An encoder's glass disc, 33 mm across and 1 mm thick with a 14.2 mm hole, has to run true on the end of a motor shaft at 3000 rpm, and this part joins the two. Heights run from the shaft's end face, plus toward the motor: the shaft end is 7.99 mm across and 9.3 mm long with an M3 thread, a shim of about 0.5 mm lies on its face, the disc's motor-side face belongs at 2.6, a fixed board comes within 10.8 mm of the axis from 4.7 up, and a fixed wall stands at 5.7. The disc's track is centred under a camera to 0.005 mm before it is fixed for good, and later one person must turn and hold the part through a 12 mm hole in a board at -4.8 while its M3 screw is tightened; 50,000 are needed a year.

Running true matters most, so the hub is turned from aluminium 6061 bar and its 8 mm bore is finished to H6 with the hub held on the disc's seat.

A 3 mm floor takes the screw and rests on the shim, which sets the disc's height. The glass is glued to a 20 mm shoulder that clears the fixed board by 0.8 mm. The 14 mm neck leaves 0.1 mm all round in the disc's hole, so the track can be shifted to the bore's centre before the glue cures.

Two holes of 1.6 mm, 1.8 mm deep and 4.5 mm from the axis, take a hollow pin spanner. They lie outside the 5.5 mm screw head and inside the 12 mm access hole, so the screw is tightened through the spanner. The hub ends 0.7 mm short of the fixed wall.

CAD program (build123d, mm):

```python
"""Disc hub. Its z = 0 is the face under the screw's head, at -3.5 from the shaft's end face; plus is toward the motor.

BRACKET_Z (the fixed wall), SHAFT_Z (the shaft's end face) and HUB_Z (this z = 0) are heights in the whole motor.
"""

from functools import cache
from build123d import *

M3_CLEAR = 3.4
BRACKET_Z = 19.5
SHAFT_Z = 13.8
EDGE = 0.3
HUB_D, HUB_L, HUB_FLOOR, HUB_BORE, HUB_FLANGE_D = 14, 8.5, 3, 8, 20
HUB_PIN_R, HUB_PIN_D, HUB_PIN_DEPTH = 4.5, 1.6, 1.8  # two holes by which a hollow pin spanner turns and holds the hub
HUB_SHIM = (3.1, 6, 0.5)  # DIN 988, picked at assembly to leave the optical gap within 0.05
HUB_Z = SHAFT_Z - HUB_SHIM[2] - HUB_FLOOR
DETECTOR_BOARD_T = 1
DETECTOR = (5, 5, 0.9)  # a phased array, which reads the disc without a grating
OPTICAL_GAP = 1.2  # from disc to window; the signal bears 0.3 more or less
HUB_FLANGE_Z = BRACKET_Z - DETECTOR_BOARD_T - DETECTOR[2] - OPTICAL_GAP - HUB_Z


def section(points):
    """The half section of a round piece, from (radius, height) corners."""
    with BuildSketch(Plane.XZ) as half:
        Polygon(*points, align=None)
    return half.sketch


def blind_hole(d, depth):
    """A drilled hole's room, from z = 0 down to its full depth, with the drill's point."""
    return section([(0, 0), (d / 2, 0), (d / 2, -depth), (0, -depth - 0.18 * d)])


@cache
def drilled_hole(d, depth):
    with BuildPart() as hole:
        revolve(blind_hole(d, depth))
    return hole.part


r, flange, bore = HUB_D / 2, HUB_FLANGE_D / 2, HUB_BORE / 2
with BuildPart() as hub:
    revolve(section([(M3_CLEAR / 2, 0), (r - EDGE, 0), (r, EDGE), (r, HUB_FLANGE_Z), (flange, HUB_FLANGE_Z), (flange, HUB_L - EDGE),
                     (flange - EDGE, HUB_L), (bore + EDGE, HUB_L), (bore, HUB_L - EDGE), (bore, HUB_FLOOR), (M3_CLEAR / 2, HUB_FLOOR)]))
    with Locations(Rot(180, 0, 0)), PolarLocations(HUB_PIN_R, 2):
        add(drilled_hole(HUB_PIN_D, HUB_PIN_DEPTH), mode=Mode.SUBTRACT)

result = hub.part
```
